This shaft passes the drive of a robot's last axis from a bevel wheel to the spur wheel on the tool flange. 60 are needed a year.

Positions are along the shaft from the front face of its bearing bush, positive to the front.
- Two drawn-cup needle bearings for a 9 mm journal, without inner rings, at 0 to −10 and −14 to −24.
- A thrust washer, 9.1 × 14 × 1, at each end of the bush; 0.1 of end float in all.
- Bevel wheel: bore 8, from −25.1 to −35.6, with a 3 mm cross hole at −28.4. Nothing may stand out behind it.
- Spur wheel: module 0.8, 96 teeth, profile shift −0.3, from +1.5 to +11. Centre distance 44. The backlash is to be 0.01: the wheel is lapped with its pinion, and the bush, which is eccentric by 0.2, is turned to set it.
- The room round the front end is Ø16.5.
- Peak torque 4.4 N m, in both directions. Grease lubricated.
- The shaft goes in from the front, through the bearings.

The centre distance of 44 leaves 14 teeth for the pinion. Its root is Ø9.7 and the journal Ø9, so a separate pinion would have no wall left; shaft and teeth are one piece. A profile shift of +0.3 answers the wheel's −0.3 and keeps so few teeth from being undercut. The tips come to Ø13.3, inside the Ø16.5 room.

At 4.4 N m the teeth carry 4.4 / 0.0056 = 790 N, and the needles run directly on the journal. Both call for a hard surface, so I take 42CrMo4: turned, cross-drilled, hobbed, hardened, the journal ground to 8.99, and the teeth lapped with their wheel, since hardening can warp them by more than the 0.01 of backlash.

The teeth are 10 wide, from +1 to +11, and their rear face runs on the front washer. Behind the bearings the shaft steps down to 7.98 for the bevel wheel, and it ends 0.6 inside that wheel's rear face. A 3 mm pin through both carries the torque: 4.4 / 0.008 = 550 N on each side, or 78 MPa.

The journal's rear edge, at −25.1, goes first through the needles, and a sharp one could nick them, so it has a 0.2 chamfer. The journal keeps its full diameter from −24.9 forward, and so under all of the rear bearing, which ends at −24.

CAD program (build123d, mm):

```python
"""Lay shaft, along X with its teeth to the front. The front face of the bearing bush lies at x = 42."""

import math
from functools import cache
from build123d import *

BACKLASH = 0.08  # taken off each gear's teeth
FINE_BACKLASH = 0.005  # likewise for this shaft and its spur wheel, which are lapped as a pair and set at assembly
CUT = Mode.SUBTRACT
WAY = {"X": (1, 0, 0), "Y": (0, 1, 0), "Z": (0, 0, 1), "-X": (-1, 0, 0), "-Y": (0, -1, 0), "-Z": (0, 0, -1)}


def level(axis, height):
    """The sketch plane across an axis."""
    return {"X": Plane.YZ.offset(height), "Y": Plane.XZ.offset(-height), "Z": Plane.XY.offset(height)}[axis]


def point(axis, height, at=(0, 0)):
    return {"X": (height, *at), "Y": (at[0], height, at[1]), "Z": (*at, height)}[axis]


def polar(radius, angle, centre=(0, 0)):
    return centre[0] + radius * math.cos(math.radians(angle)), centre[1] + radius * math.sin(math.radians(angle))


def spots(at):
    return at if isinstance(at, list) else [at]


def outline(points, r=0):
    """A polygon as a sketch, its corners rounded by r."""
    if sum(p[0] * q[1] - q[0] * p[1] for p, q in zip(points, points[1:] + points[:1])) < 0:
        points = points[::-1]
    with BuildSketch() as shape:
        Polygon(*points, align=None)
        if r:
            fillet(shape.vertices(), r)
    return shape.sketch


def discs(d, at=(0, 0)):
    with BuildSketch() as shape:
        with Locations(*spots(at)):
            Circle(d / 2)
    return shape.sketch


def pad(axis, sketch, start, end, mode=Mode.ADD):
    """Extrudes a sketch along an axis."""
    extrude(level(axis, start) * sketch, end - start, dir=WAY[axis], mode=mode)


def rod(axis, d, start, end, at=(0, 0), mode=Mode.ADD):
    pad(axis, discs(d, at), start, end, mode)


def bore(axis, d, start, end, at=(0, 0)):
    rod(axis, d, start, end, at, CUT)


def turned(profile, axis="Z", at=(0, 0), mode=Mode.ADD):
    """Revolves a profile of (diameter, height) or (diameter, height, chamfer) points."""
    points = []
    for k, (d, h, *edge) in enumerate(profile):
        here = Vector(d / 2, h)
        if edge:
            for other in (profile[k - 1], profile[(k + 1) % len(profile)]):
                points.append(tuple(here + (Vector(other[0] / 2, other[1]) - here).normalized() * edge[0])[:2])
        else:
            points.append((d / 2, h))
    origin, out = point(axis, 0, at), Vector(WAY["Y" if axis == "X" else "X"])
    revolve(Plane(origin, x_dir=out, z_dir=out.cross(Vector(WAY[axis]))) * outline(points), Axis(origin, WAY[axis]), mode=mode)


def gear_outline(module, teeth, shift=0, backlash=BACKLASH):
    """Involute spur teeth of 20 degrees, the first one on +x."""
    pitch, pressure = module * teeth / 2, math.radians(20)
    base, tip, root = pitch * math.cos(pressure), pitch + module * (1 + shift), pitch - module * (1.25 - shift)
    involute = lambda r: math.sqrt(max((r / base) ** 2 - 1, 0)) - math.acos(min(base / r, 1))
    thick = module * (math.pi / 2 + 2 * shift * math.tan(pressure)) - backlash
    half = lambda r: math.degrees(thick / 2 / pitch + involute(pitch) - involute(r))
    edges = []
    for k in range(teeth):
        middle = 360 * k / teeth
        rise = [polar(r, middle - half(r)) for r in (root, pitch, tip)]
        fall = [polar(r, middle + half(r)) for r in (tip, pitch, root)]
        edges += [Edge.make_three_point_arc(*arc) for arc in (rise, (rise[-1], polar(tip, middle), fall[0]), fall)]
        edges.append(Edge.make_line(fall[-1], polar(root, middle + 360 / teeth - half(root))))
    return Sketch([Face(Wire(edges))])


WRIST_POCKET = (-32, 21, 31)  # from x, to x, half height
FLANGE_MODULE, FLANGE_TEETH, FLANGE_SHIFT, FLANGE_GEARS, FLANGE_FACE = 0.8, (14, 96), 0.3, 43, 10
LAY_PIN = 13.6
THRUST_WASHER = (9.1, 14, 1)
LAY_BEARINGS = (WRIST_POCKET[1] - 3, FLANGE_GEARS - 11)
LAY_JOURNAL = 8.99
LAY_END = 8
LAY_SHOULDER = LAY_BEARINGS[0] - THRUST_WASHER[2] - 0.1  # leaves the shaft 0.1 of end float


@cache
def make_lay_shaft():
    with BuildPart() as shaft:
        pad("X", gear_outline(FLANGE_MODULE, FLANGE_TEETH[0], FLANGE_SHIFT, FINE_BACKLASH), FLANGE_GEARS, FLANGE_GEARS + FLANGE_FACE)
        # the journal's rear edge is chamfered, as it goes first through the needles
        turned([(0, 7), (LAY_END - 0.02, 7, 0.3), (LAY_END - 0.02, LAY_SHOULDER), (LAY_JOURNAL, LAY_SHOULDER, 0.2), (LAY_JOURNAL, FLANGE_GEARS + 1), (0, FLANGE_GEARS + 1)], "X")
        bore("Y", 3, -LAY_END, LAY_END, (LAY_PIN, 0))
    return shaft.part


result = make_lay_shaft()
```
